A low cover on a robot's deck hides two radio antennas from the rain and props up the rear of its sensor head. 60 are needed a year.

From the cover's axis and the top of the stops it stands on:
- Below: a foot ring with foam on it, 51.5 outside radius. A locating lip of 46.7 radius rises 2 into this part, and is cut away to a radius of 8.5 round each hold-down screw.
- Hold-down: M4 screws pass through at x ±44, y 12, down into the deck.
- Above: a post of 48 diameter stands at height 18, with three M4 threads on an 18 radius, the first towards +y, screwed from below. It is bedded in polyurethane sealant. Cables pass down its 24 mm bore.
- Antennas: two, 50 × 14 × 2, stuck under the roof at y ±32. Mobile and 2.4 GHz signals must get out.
- Cable glands nearby leave a radius of 70 free.
- Load: the head's rear, with knocks of 50 N. Rain and sun.

Radio signals must pass, which rules out metal. The cover is powder-printed in PA12 and painted.

The antennas set its width. Their outer corners lie √(39² + 25²) = 46.3 mm from the axis, so the inside radius is 47 mm. That also fits the foot's lip with 0.3 mm of play. A 5 mm wall brings the outside to 52 mm and covers the foam.

The roof is 6 mm thick because the head's post stands on it. Three 4.5 mm holes pass its screws, and a 24 mm bore continues the cable way. Under the roof 12 mm stay free for the antennas and the screw heads.

Round each hold-down screw the wall widens into a boss of 15 mm, cut off at the outer circle so that the outside stays round. The heads sink 4.2 mm into the roof. Its rim is rounded by 4 mm, so water runs off. Some stays round the two sunk heads and could follow their screws down to the deck, so these are set in sealant.

CAD program (CadQuery, mm):

```python
"""Dome."""

import cadquery as cq

CLEAR = {3: 3.4, 4: 4.5, 5: 5.5, 6: 6.6, 8: 9, 12: 12.2}  # clearance holes
POST_BORE = 24
POST_SCREW_R = 18
DOME_R, DOME_Z, DOME_TOP, DOME_WALL, DOME_CBORE, DOME_SCREWS = 52, 419, 437, 5, 4.2, [(44, 12), (-44, 12)]
DOME_ROOF = 6
DOME_BOSS = 15


def dome_cavity(inner_r, height):
    """The hollow inside a ring that widens round the dome's two screws."""
    bosses = cq.Workplane("XY").pushPoints(DOME_SCREWS).circle(DOME_BOSS / 2).extrude(height)
    return cq.Workplane("XY").circle(inner_r).extrude(height).cut(bosses)


h = DOME_TOP - DOME_Z
dome = (
    cq.Workplane("XY")
    .circle(DOME_R)
    .extrude(h)
    .faces(">Z")
    .edges()
    .fillet(4)
    .cut(dome_cavity(DOME_R - DOME_WALL, h - DOME_ROOF))
)
dome = (
    dome.faces(">Z")
    .workplane(origin=(0, 0, h))
    .pushPoints(DOME_SCREWS)
    .cboreHole(CLEAR[4], 2 * 3.8, DOME_CBORE)
)
dome = (
    dome.faces(">Z")
    .workplane(origin=(0, 0, h))
    .polarArray(POST_SCREW_R, 90, 360, 3)
    .hole(CLEAR[4])
)
dome = dome.faces(">Z").workplane(origin=(0, 0, h)).hole(POST_BORE)

result = dome
```
